In an ice maker, a tray swings back through 116° and then forward again, and this part, hinged to the tray's front edge, trails over the shelf, takes nine pieces of ice, up to 24 mm across, that drop from above while the tray is back, and brings them over the shelf's front edge. The hinge axis runs 48 mm from the tray's own axis on two 3 mm pins, 18 mm long, each held by a pair of lugs 10 mm wide overall, centred 76 mm either side of the middle; with the tray level, the lugs' front faces stand upright 0.5 mm ahead of the hinge axis, down to 10 mm below it, to stop this part's fall, and the shelf's edge is 58 mm ahead of the hinge and 56 mm below it. The chamber is 217 mm wide at the shelf with 12 mm corner radii, a jam puts up to 21 N on the hinge, everything is wet and touches food, and 100,000 are wanted a year.

The shovel falls by its own weight and carries only ice, so a light ABS moulding with a 2 mm blade will do. Slides at both sides form the hinge holes.

From the hinge the blade drops 16 mm, bends by 56° and runs 58 mm forward. With the tray level its tip is 56 mm ahead and 39 mm below the hinge. That is at the shelf's edge and 17 mm above it, and the blade slopes down 23°, so the ice slides over. The blade's back rests on the lugs' front faces 8 mm below the hinge, just under the notches, and this holds it there.

At 194 mm wide with 5 mm corners, the tip stays on the flat of the 217 mm shelf, between its radii.

Thirteen ribs, 14.7 mm apart, stand about 1.5 mm proud. Wet ice then touches lines and not a flat face, to which it would cling. The ribs also stiffen the blade.

Two ears straddle each pair of lugs with 0.3 mm of side play. Their 3.3 mm holes turn freely on the pins.

The part in FreeCAD (millimetres):

```python
"""Shovel. About its hinge."""

from math import atan2, cos, degrees, radians, sin, tan
import FreeCAD as App
import Part
from FreeCAD import Vector

DRAFT = 0.6
KNUCKLE_X = 76
KNUCKLE_R = 3.5
PIN_D = 3
SHOVEL_HALF, SHOVEL_T, SHOVEL_LINE, SHOVEL_RIBS, SHOVEL_PITCH = 97, 2, [(0, 0), (-3, -16), (-56, -39)], 13, 14.7


def lean(height, angle=DRAFT):
    return abs(height) * tan(radians(angle))


def polar(r, angle, at=(0, 0)):
    return at[0] + r * cos(radians(angle)), at[1] + r * sin(radians(angle))


def block(x0, x1, y0, y1, z0, z1):
    corner = Vector(min(x0, x1), min(y0, y1), min(z0, z1))
    return Part.makeBox(abs(x1 - x0), abs(y1 - y0), abs(z1 - z0), corner)


def peg(x0, x1, d):
    """A pin of diameter d on the hinge line, from x0 to x1."""
    return Part.makeCylinder(d / 2, abs(x1 - x0), Vector(max(x0, x1), 0, 0), Vector(-1, 0, 0))


def rectangle(x0, x1, y0, y1, z):
    return Part.makePolygon([
        Vector(x0, y0, z), Vector(x1, y0, z), Vector(x1, y1, z), Vector(x0, y1, z), Vector(x0, y0, z),
    ])


def tub(x0, x1, y0, y1, z0, z1, draft=1, r=0):
    """A block that narrows from z0 to z1, with round corners."""
    inset = lean(z1 - z0, draft)
    part = Part.makeLoft([
        rectangle(x0, x1, y0, y1, z0),
        rectangle(x0 + inset, x1 - inset, y0 + inset, y1 - inset, z1),
    ], True, True)
    if r:
        part = part.makeFillet(r, [e for e in part.Edges if abs(e.CenterOfMass.z - (z0 + z1) / 2) < 1])
    return part


def ridge(x0, x1, draft=1.2):
    """All between two faces across x, which have draft on both sides of z = 0."""
    return tub(x0, x1, -60, 60, 0, 20, draft).fuse(tub(x0, x1, -60, 60, 0, -20, draft))


def across(corners, x0, x1):
    """A side profile of (y, z) corners, drawn from x0 to x1."""
    points = [Vector(x0, y, z) for y, z in corners]
    return Part.Face(Part.makePolygon(points + points[:1])).extrude(Vector(x1 - x0, 0, 0))


def nearest_edge(shape, point):
    return min(shape.Edges, key=lambda e: e.CenterOfMass.distanceToPoint(point))


def strip(corners, thickness, radius, x0, x1):
    """Sheet with one bend, from the corners of its middle line and its inside radius."""
    start, bend, stop = corners
    a = degrees(atan2(bend[1] - start[1], bend[0] - start[0]))
    b = degrees(atan2(stop[1] - bend[1], stop[0] - bend[0]))
    half = thickness / 2
    miter = half / cos(radians((a - b) / 2))
    inner = polar(miter, (a + b) / 2 - 90, bend)
    outer = polar(miter, (a + b) / 2 + 90, bend)
    section = [
        polar(half, a - 90, start), inner, polar(half, b - 90, stop),
        polar(half, b + 90, stop), outer, polar(half, a + 90, start),
    ]
    middle = (x0 + x1) / 2
    sheet = across(section, x0, x1)
    sheet = sheet.makeFillet(radius, [nearest_edge(sheet, Vector(middle, *inner))])
    return sheet.makeFillet(radius + thickness, [nearest_edge(sheet, Vector(middle, *outer))])


(_, kink, tip), reach = SHOVEL_LINE, KNUCKLE_X + 9
blade = [*SHOVEL_LINE[:2], (2 * tip[0] - kink[0], 2 * tip[1] - kink[1])]
end = (tip[0] + 5, tip[1] + 5 * (kink[1] - tip[1]) / (kink[0] - tip[0]))
ear = [polar(KNUCKLE_R, 150), polar(KNUCKLE_R, -40), (kink[0] + 0.5, kink[1]), (kink[0] - 4, kink[1] - 1.8), (kink[0] - 4, kink[1] + 3)]
ear_place = App.Placement(Vector(0, 0, 0), App.Rotation(Vector(0, 0, 1), Vector(0, kink[1], -kink[0])))

part = strip(blade, SHOVEL_T, 1, -SHOVEL_HALF, SHOVEL_HALF)
part = part.common(tub(-SHOVEL_HALF, SHOVEL_HALF, tip[0], 20, tip[1] - 2, 20, DRAFT, 5))

for k in range(SHOVEL_RIBS):
    x = (k - SHOVEL_RIBS // 2) * SHOVEL_PITCH
    if abs(x) < KNUCKLE_X - 10:
        rib = [kink, (0, 0), (-2, 0), (kink[0] - 2, kink[1] + 1.8)]
    else:
        rib = [(kink[0] - 3, kink[1] - 1.3), (kink[0] - 3, kink[1] + 1.4)]
    rib += [(end[0], end[1] + 2.7), end]
    part = part.fuse(across(rib, x - 1, x + 1).common(tub(x - 0.95, x + 0.95, -80, 20, tip[1], 5, DRAFT)))

for x, d, length in ((0, 3.4, 2 * KNUCKLE_X), (-37, 5.5, 3), (37, 5.5, 3)):  # the top edge is beaded, with two collars
    x0, x1 = x - length / 2, x + length / 2
    part = part.fuse(peg(x0, x1, d)).fuse(across([(0, 0), (-d / 2, 0), (kink[0] - 0.5, kink[1] + 1)], x0, x1))

for s in (-1, 1):  # notches for the tray's lugs, between two ears each
    part = part.cut(block(s * (KNUCKLE_X - 7), s * (KNUCKLE_X + 7), -9, 9, -8, 9))
    part = part.cut(block(s * (KNUCKLE_X + 7), s * 200, kink[0] - 2, 20, -60, 20))
    for x in (s * KNUCKLE_X - 9, s * KNUCKLE_X + 5.3):
        lug = across(ear, x, x + 3.7).fuse(peg(x, x + 3.7, 2 * KNUCKLE_R)).removeSplitter()
        sides = ridge(x, x + 3.7, 3.2)
        sides.Placement = ear_place
        part = part.fuse(lug.common(sides))
    part = part.cut(peg(s * reach, s * (reach - 18.3), PIN_D + 0.3))

result = part.removeSplitter()
Part.show(result)
```
